Keeps a robot's battery from sliding sideways on the hull floor. Datum: the middle of the floor's top face, x along the hull, sizes in mm.

- Battery: 344 long, 200 wide, 150 high, 9.8 kg. It lifts out upward and needs 1.5 of play on each side.
- It rests on four foam pads, each 40 along x by 60 across, centred at x ±125, y ±65. The pads are glued to this part.
- Cross members at x ±175 hold the battery lengthwise, and a strap holds it down.
- The part is fixed for good to the 2 mm steel floor.
- Room: x ±175, y ±209.
- Landing off a step: 3.5 g, so 340 N sideways.
- Dry, inside a closed hull that is painted after welding.
- 100 a year.

Only sideways location and four pad seats are wanted, so a shallow channel is enough: 2 mm S235, laser-cut, with two bends. It welds straight to the steel floor and is painted with it.

The inside width is 203 mm, the battery plus 1.5 mm on each side. The walls are 40 mm high. If all 340 N pushed at a wall's top edge, 38 mm above the base sheet, the bend would see 13 N m over 300 mm of length, about 65 MPa.

The channel is 300 mm long. That carries the pads, which end at x ±145, and leaves 25 mm to each cross member. A 190 × 160 mm window with 10 mm corners takes out the middle, where nothing rests, and saves about 0.5 kg. It stops 10 mm short of the pads.

CAD program (CadQuery, mm):

```python
"""Battery tray."""

import cadquery as cq

SHEET_T, SHEET_R = 2, 2  # sheet and inner bend radius
BATTERY = (344, 200, 150)
BATTERY_PLAY = 1.5
CRADLE_L, CRADLE_H, CRADLE_WINDOW = 300, 40, (190, 160)

half = BATTERY[1] / 2 + BATTERY_PLAY + SHEET_T

inside = (
    cq.Workplane("XY", origin=(0, 0, SHEET_T))
    .box(CRADLE_L, 2 * (half - SHEET_T), CRADLE_H - SHEET_T, centered=(True, True, False))
    .edges("|X and <Z")
    .fillet(SHEET_R)
)
window = cq.Workplane("XY").rect(*CRADLE_WINDOW).extrude(SHEET_T).edges("|Z").fillet(10)

tray = (
    cq.Workplane("XY")
    .box(CRADLE_L, 2 * half, CRADLE_H, centered=(True, True, False))
    .edges("|X and <Z")
    .fillet(SHEET_R + SHEET_T)
    .cut(inside)
    .cut(window)
)

result = tray
```
